Four of these bevel pinions share the torque between two side gears in a differential, which makes 8,000 a year. Dimensions in mm, from the point where all the axes cross.

- Side gears: one on each side, axes square to the pinion's; 16 teeth, 25° pressure angle, cones 58° at pitch, 62.5° at tip, 50° at root. Their tooth spaces are 0.9 wider than half the pitch at the heel; 0.4 backlash is wanted. Their teeth begin at radius 25.5 from the gear axis, 13.3 from the pinion axis.
- Shaft: 18.94, with oil flats; the pinion spins on it.
- Outward thrust: taken by a dished washer whose hollow side has radius 46; 0.1 play.
- A block of radius 23 lies at the centre.
- Load: 20 kN at each of the two meshes, about 37 out along the pitch cone.

The mate's 58° cone leaves 32° here, and 16 x tan 32° gives 10 teeth. Few teeth mean weak roots, so each is 0.5 mm thicker than half the pitch, using the width that the gears give up. With about 15 mm of face, a mean module of 3.9 and a form factor of 0.31, 20 kN makes roughly 1,100 MPa at the root. That calls for carburised 16MnCr5.

At this number I forge the teeth to finished form, with flanks that draw along the axis and a drafted land at the heel. The back is a sphere of 45.9 mm radius, ground together with the 19 mm bore, so the pinion centres itself in its washer.

The weak place is the toe, 24 mm out, where only 2.2 mm would remain between root and bore. A 25 mm collar ties the teeth together there and makes it 3 mm. It stays just inside the gears' tooth tips.

CAD program (FreeCAD, mm):

```python
"""Pinion."""

import FreeCAD as App
import Part
from FreeCAD import Vector
from math import acos, asin, atan, cos, pi, radians, sin, sqrt, tan

END_PLAY = 0.1
SHAFT_HOLE = 19
SPHERE_R = 47
PINION_TEETH = 10
GEAR_TEETH = 16
PRESSURE_ANGLE = 25
PINION_ROOT = 26
PINION_TIP = 38.5
ROOT_ROUND, ROOT_DRAFT = 1.3, 10  # height of the root fillet; least pressure angle, so that the teeth draw from the die
TOOTH_SHIFT, BACKLASH = 0.7, 0.4  # mm at the heel
PINION_FORM = (PINION_TEETH, GEAR_TEETH, PINION_ROOT, PINION_TIP, TOOTH_SHIFT)
PINION_D, PINION_LAND_D, PINION_TOE = 54, 53.5, 24
COLLAR_D, COLLAR_L, COLLAR_DRAFT = 25, 4, 7  # ties the pinion's teeth together at the toe
WASHER_T = 1
HEEL_R = SPHERE_R - WASHER_T - END_PLAY
PINION_LAND = [  # heel of the teeth, drafted for the forging die
    (PINION_LAND_D / 2, PINION_LAND_D / 2 / tan(radians(PINION_TIP))), (PINION_D / 2, sqrt(HEEL_R**2 - (PINION_D / 2) ** 2))]


def flank(form, steps):
    """A spherical involute from the root fillet to just past the tip: (angle from the axis, turn from the middle of the gap)."""
    teeth, mate, root, tip, shift = form
    pitch = atan(teeth / mate)
    base = asin(sin(pitch) * cos(radians(PRESSURE_ANGLE)))
    low = asin(sin(base) / cos(radians(ROOT_DRAFT)))

    def involute(cone):
        if cone < low:
            return involute(low) - (low - cone) * tan(radians(ROOT_DRAFT)) / sin(low)
        return acos(cos(cone) / cos(base)) / sin(base) - acos(tan(base) / tan(cone))

    half = pi / teeth / 2 + (BACKLASH / 2 - shift) / (2 * HEEL_R * sin(pitch)) - involute(pitch)
    cones = [radians(root + ROOT_ROUND + (tip + 0.5 - root - ROOT_ROUND) * i / steps) for i in range(steps + 1)]
    return [(cone, half + involute(cone)) for cone in cones]


def ray(cone, turn):
    return Vector(sin(cone) * cos(turn), sin(cone) * sin(turn), cos(cone))


def spline(points):
    curve = Part.BSplineCurve()
    curve.interpolate(points)
    return curve.toShape()


def tooth_gaps(form, first=0):
    """The gaps of a straight bevel gear, lofted from toe to heel; the first lies so many degrees from +X."""
    teeth, mate, root, tip, _ = form
    pitch_line, ends = ray(atan(teeth / mate), 0), []
    for distance in (HEEL_R / 2.5, HEEL_R * 1.35):
        def point(cone, turn):
            return ray(cone, turn) * (distance / ray(cone, turn).dot(pitch_line))

        one, other = ([point(cone, side * turn) for cone, turn in flank(form, 6)] for side in (1, -1))
        bottom, over = point(radians(root), 0), point(radians(tip + 3), 0)
        ends.append(Part.Wire([
            spline(one[::-1]), Part.Arc(one[0], bottom, other[0]).toShape(), spline(other),
            Part.LineSegment(other[-1], over).toShape(), Part.LineSegment(over, one[-1]).toShape()]))
    gap = Part.makeLoft(ends, True, True)
    return [gap.rotated(Vector(0, 0, 0), Vector(0, 0, 1), first + 360 / teeth * i) for i in range(teeth)]


toe = (PINION_TOE * tan(radians(PINION_TIP)), PINION_TOE)
heel_mid = asin(PINION_D / 2 / HEEL_R) / 2
corners = [Vector(x, 0, z) for x, z in [(0, PINION_TOE), toe] + PINION_LAND]
top = Vector(0, 0, HEEL_R)
heel = Part.Arc(corners[-1], Vector(HEEL_R * sin(heel_mid), 0, HEEL_R * cos(heel_mid)), top)
profile = Part.Wire(Part.makePolygon(corners).Edges + [heel.toShape(), Part.LineSegment(top, corners[0]).toShape()])
blank = Part.Face(profile).revolve(Vector(0, 0, 0), Vector(0, 0, 1), 360)
# turn the seam of the blank into a gap, so that it splits no tooth
blank = blank.rotated(Vector(0, 0, 0), Vector(0, 0, 1), 180 / PINION_TEETH)
collar = Part.makeCone(
    COLLAR_D / 2, COLLAR_D / 2 + COLLAR_L * tan(radians(COLLAR_DRAFT)), COLLAR_L, Vector(0, 0, PINION_TOE))
shaft_hole = Part.makeCylinder(SHAFT_HOLE / 2, SPHERE_R)

toothed = blank.cut(tooth_gaps(PINION_FORM, 180 / PINION_TEETH))
result = toothed.fuse(collar).cut(shaft_hole).removeSplitter()
Part.show(result)
```
